On one side of a drone's gimbal a motor turns the camera yoke; on the other a free-turning support carries it. That support is your part, one per aircraft, 40 a year.

It is fixed to a 3 mm wall, whose face is z = 0, with z toward the yoke. Four M3 screws come through the wall at (±14, ±5) mm from the pitch axis and stand 5 mm proud. The wall has a 10 mm hole on the axis for a cable.

From the yoke comes a hollow 10 mm journal that ends at z = 4, with a shoulder at z = 10. A 6800 bearing (10 × 19 × 5) sits against that shoulder. The yoke's 38 mm flange turns at z = 11.

Expect 20 N across the axis, slow swings of 115°, dry dusty air.

The bearing has to lie between z = 5 and 10, so the housing is a ring 10 mm high with the bearing's seat in its outer half. That leaves 1 mm to the turning flange.

The seat is 18.99 mm for a light press. Below it the bore narrows to 16.5 mm: this shoulder stops the outer ring and leaves the journal and its cable free.

At 38 mm outside diameter, there is 2.6 mm of metal outside the M3 threads and almost 4 mm between them and the seat. The threads run right through, so the 5 mm of screw is fully used.

With 20 N to carry, strength decides nothing; the true seat does. I turn it from 6061-T6 bar, drill and tap it, and anodise it with the seat masked: a 10 µm film there would narrow the bore by up to 0.01 mm and could double the press.

The model, in FreeCAD:

```python
"""Idler housing."""

import FreeCAD as App
import Part
from FreeCAD import Vector

LEAD_IN = 0.3
SEAT_FIT = 0.01
BEARING_W = 5
DRIVE_HOLES = (28, 10)
IDLER_D = 38
IDLER_H = 10
IDLER_LAND_D = 16.5
IDLER_OD = 19


def both(points):
    """Each point and its twin across x = 0."""
    return [(side * p[0], *p[1:]) for p in points for side in (-1, 1)]


def turned(profile):
    """The half section (radius, z) of a round piece."""
    points = [Vector(r, 0, z) for r, z in profile]
    return Part.Face(Part.makePolygon(points + points[:1]))


DRIVE_POINTS = both([(DRIVE_HOLES[0] / 2, side * DRIVE_HOLES[1] / 2) for side in (-1, 1)])

seat, floor = (IDLER_OD - SEAT_FIT) / 2, IDLER_H - BEARING_W
housing = turned([(IDLER_LAND_D / 2, 0), (IDLER_D / 2, 0), (IDLER_D / 2, IDLER_H - 0.5), (IDLER_D / 2 - 0.5, IDLER_H), (seat + LEAD_IN, IDLER_H),
                  (seat, IDLER_H - LEAD_IN), (seat, floor), (IDLER_LAND_D / 2, floor)]).revolve(Vector(0, 0, 0), Vector(0, 0, 1), 360)
for x, y in DRIVE_POINTS:
    housing = housing.cut(Part.makeCylinder(3 / 2, IDLER_H + 2, Vector(x, y, -1)))

result = housing
Part.show(result)
```
